Between doses, a robot arm hangs its cordless pipette in a dock to charge. The dock is a support on the front of a stainless column, 5 mm thick; the column's face is 55 mm behind the pipette's vertical axis.

The pipette carries a collar with a flat shoulder, 38 mm in diameter, that must rest 348 mm above the deck. Under the shoulder is a spigot, 26 mm in diameter and 6 mm long, with a 2 mm chamfer. Below that hangs the nose, 8.8 mm thick. To leave, the pipette rises until the spigot is free, then moves off to the right.

A charger stands 1.5 mm behind the pipette's body and reaches 154 mm above the shoulder, so the dock has to place the pipette within about 0.5 mm. A splash guard leaves 37 mm to the left of the axis and 38 mm in front.

Pipette and collar weigh 0.32 kg, or 3 N. Drips and 70% ethanol are normal here. Please plan for 40 a year.

Three newtons ask little of the dock; position and a free way out shape it. It is a flat plate of 5 mm stainless 304, laser cut, welded by its rear edge to the column and passivated. The same thickness as the column makes an even weld, and the 6 mm spigot still reaches right through.

The hole is 26.5 mm, so the spigot has 0.25 mm all round. This play is well within the 1.5 mm gap to the charger, and the spigot's chamfer helps the arm to find the hole. The shoulder rests on a rim 5.75 mm wide.

The weld can shift the pipette more than the play does. If it pulls the plate up by 0.5°, the pipette leans back 1.3 mm at the charger's top and, with the play, touches it. So the plate is trued after welding, before it is passivated, until it is square to the column within 0.1 mm over its 79 mm length. That leaves 0.2 mm at the charger's top, or 0.45 mm with the play.

A 12 mm slot opens the hole to the right. The 8.8 mm nose passes through it with 1.6 mm at each side, but the 26 mm spigot can't, so the pipette stays put until it is lifted.

The plate is 48 mm wide and reaches 24 mm in front of the axis. This leaves at least 10 mm of metal beside the hole and stays clear of the splash guard.

The model, in build123d:

```python
"""Pipette dock.

The origin is on the pipette's axis, at the plate's top face, 348 mm above the deck.
X points right, Y back to the column and Z up.
"""

from build123d import *

Y_COLUMN = 1030
COLUMN_T = 5
PIPETTE_AT = (252, 975, 1097)  # lower end of the parked pipette; like Y_COLUMN, measured from the machine's front left corner, at the floor
SPIGOT_D = 26
CUT = Mode.SUBTRACT


def block(xs, ys, zs, mode=Mode.ADD):
    with Locations((sum(xs) / 2, sum(ys) / 2, sum(zs) / 2)):
        Box(*[abs(b - a) for a, b in (xs, ys, zs)], mode=mode)


with BuildPart() as dock:
    block((-24, 24), (-24, Y_COLUMN - PIPETTE_AT[1]), (-COLUMN_T, 0))
    block((0, 24), (-6, 6), (-COLUMN_T, 0), CUT)
    Hole(SPIGOT_D / 2 + 0.25)

result = dock.part
```
